Chassis-side plate of a rubber-track frame, 40 a year. Datum: drive axis, x forward, z up, in mm.

- Track drive, on the outer face: pilot 142, flange 196, eight M10 on a 170 circle, first at 22.5°. The track pulls up to 6.3 kN, 50 outboard of that face.
- Eight roller axles, M10 screws: x 248, 411, 574, 737 at z ±82.
- Two chassis flanges on the inner face: x 198 and 898, z 24, each with four M10 screws on 112 x 44, driven from the chassis.
- Against the outer face: a spine 50 high from x 190 to 723, an end plate at 182 with gussets at z ±80 back to 70, a bulkhead from 782 to 797, and idler guides from 880 to 1,070 within z ±38.
- M16 nuts on both sides of the bulkhead, at z 0, need a spanner from the chassis.

The belt's inside runs at z ±137. Expect mud and water.

One plate has to line up drive, rollers and chassis, so I cut it in one piece from 12 mm S235. Laser cutting places every hole without a jig, and the steel welds to spine, end plate, bulkhead and guides before coating.

The drive sits on a tongue 180 high. The pull acts 56 mm from the plate's middle: 6,300 x 56 / (180 x 12² / 6) = 82 MPa, a third of yield, before the gussets help. The 12 mm also gives the chassis screws 1.2 diameters of thread, so no nuts are needed inside the frame.

Between the rollers the plate is a beam 108 high. Tabs 56 wide drop to the lower axles and ears 138 wide rise to the upper ones. The ears stop 6 mm short of the belt, the tabs 27 mm. The tabs' ends are rounded to 24 mm. Two windows, 18 x 56, open beside the bulkhead for the spanner.

CAD program (build123d, mm):

```python
"""Inner side plate."""

from functools import cache
from math import hypot
from build123d import *

CLEAR = {3: 3.4, 4: 4.5, 5: 5.5, 6: 6.6, 8: 9, 10: 11, 12: 13.5, 16: 17.5, 30: 33}  # ISO 273 medium
BOTH = (-1, 1)


def circle_of(pcd, count, z=0, start=0, turn=Location()):
    return [Rot(0, 0, start + 360 * k / count) * Pos(pcd / 2, 0, z) * turn for k in range(count)]


def grid(xs, ys, z=0, turn=Location()):
    return [Pos(x, y, z) * turn for x in xs for y in ys]


def pair(half):
    return (-half, half)


def within(frame, places):
    return [frame * at for at in places]


def half_section(points):
    """The (radius, z) outline of a turned piece. A third number chamfers that corner."""
    corners = []
    for k, (r, z, *edge) in enumerate(points):
        if not edge:
            corners.append((r, z))
            continue
        for other in (points[k - 1], points[(k + 1) % len(points)]):
            step = edge[0] / hypot(other[0] - r, other[1] - z)
            corners.append((r + (other[0] - r) * step, z + (other[1] - z) * step))
    with BuildSketch(Plane.XZ) as section:
        with BuildLine():
            Polyline(*corners, close=True)
        make_face()
    return section.sketch


def turned(points):
    with BuildPart() as piece:
        revolve(half_section(points), Axis.Z)
    return piece.part


def outline(points, plane=Plane.XY):
    """A closed outline. A third number rounds that corner."""
    with BuildSketch() as face:
        with BuildLine():
            Polyline(*[p[:2] for p in points], close=True)
        make_face()
        for radius in sorted({p[2] for p in points if len(p) > 2}):
            spots = [Vector(*p[:2]) for p in points if p[2:] == (radius,)]
            fillet([v for v in face.vertices() if any((Vector(v) - s).length < 1e-4 for s in spots)], radius)
    flat = face.sketch.face()
    return plane * (flat if flat.normal_at().Z > 0 else -flat)


@cache
def plain_hole(diameter, depth):
    return turned([(0, 0), (0, -depth), (diameter / 2, -depth), (diameter / 2, 0)])


def drill(places, hole):
    with Locations(*places):
        add(hole, mode=Mode.SUBTRACT)


BELT_IN = 137
AXLE_Z = 171
SPROCKET_X = -548
INNER_T = 12
FRAME_REAR = -366
FRAME_FRONT = 575
BEAM_Z = (127, 235)
ROLLER_D = 110
ROLLER_X = -300
ROLLER_PITCH = 163
ROLLERS = 4
ROLLER_XS = [ROLLER_X + k * ROLLER_PITCH for k in range(ROLLERS)]
ROLLER_ZS = [AXLE_Z + s * (BELT_IN - ROLLER_D / 2) for s in BOTH]
TAB_W = 56
EAR_W = 138
EAR_TOP = 298
BULKHEAD_X = 234
BULKHEAD_T = 15
SPANNER_WINDOW = (18, 56)
DRIVE_FLANGE = 196
DRIVE_PILOT = 142
DRIVE_PCD = 170
DRIVE_SCREWS = 8
CROSS_X = 350
CROSS_Z = 195
END_BOLTS = grid(pair(56), pair(22))


def side_outline(front_top):
    low, high = BEAM_Z
    points = [(FRAME_REAR, low)]
    for x in ROLLER_XS:
        tip = ROLLER_ZS[0] - TAB_W / 2
        points += [(x - TAB_W / 2, low, 4), (x - TAB_W / 2, tip, 24), (x + TAB_W / 2, tip, 24), (x + TAB_W / 2, low, 4)]
    points += [(FRAME_FRONT, low, 4), (FRAME_FRONT, front_top, 4)]
    for x in ROLLER_XS[::-1]:
        points += [(x + EAR_W / 2, high, 4), (x + EAR_W / 2, EAR_TOP + 4, 4), (max(x - EAR_W / 2, FRAME_REAR), EAR_TOP + 4, 4), (x - EAR_W / 2, high, 4)]
    return outline(points[:-1])


def axle_places(z):
    return grid(ROLLER_XS, ROLLER_ZS, z)


@cache
def make_inner_side_plate():
    """Carries the travel drive, and bolts to the chassis. Here y points up, and the drive axis lies at x -548, y 171."""
    with BuildPart() as plate:
        with BuildSketch():
            add(side_outline(BEAM_Z[1]))
            with Locations((SPROCKET_X, AXLE_Z)):
                Circle(DRIVE_FLANGE / 2 + 12)
                Rectangle(ROLLER_X - SPROCKET_X, DRIVE_FLANGE - 16, align=(Align.MIN, Align.CENTER))
                Circle(DRIVE_PILOT / 2 + 0.25, mode=Mode.SUBTRACT)
            with Locations((BULKHEAD_X + BULKHEAD_T / 2, AXLE_Z)):  # to the two nuts that tension the track
                with GridLocations(BULKHEAD_T + SPANNER_WINDOW[0] + 2, 0, 2, 1):
                    RectangleRounded(*SPANNER_WINDOW, 5, mode=Mode.SUBTRACT)
        extrude(amount=INNER_T)
        drill(axle_places(INNER_T) + within(Pos(SPROCKET_X, AXLE_Z), circle_of(DRIVE_PCD, DRIVE_SCREWS, INNER_T, 22.5)), plain_hole(CLEAR[10], INNER_T))
        drill([Pos(s * CROSS_X, CROSS_Z, INNER_T) * at for s in BOTH for at in END_BOLTS], plain_hole(10, INNER_T))
    return plate.part


result = make_inner_side_plate()
```
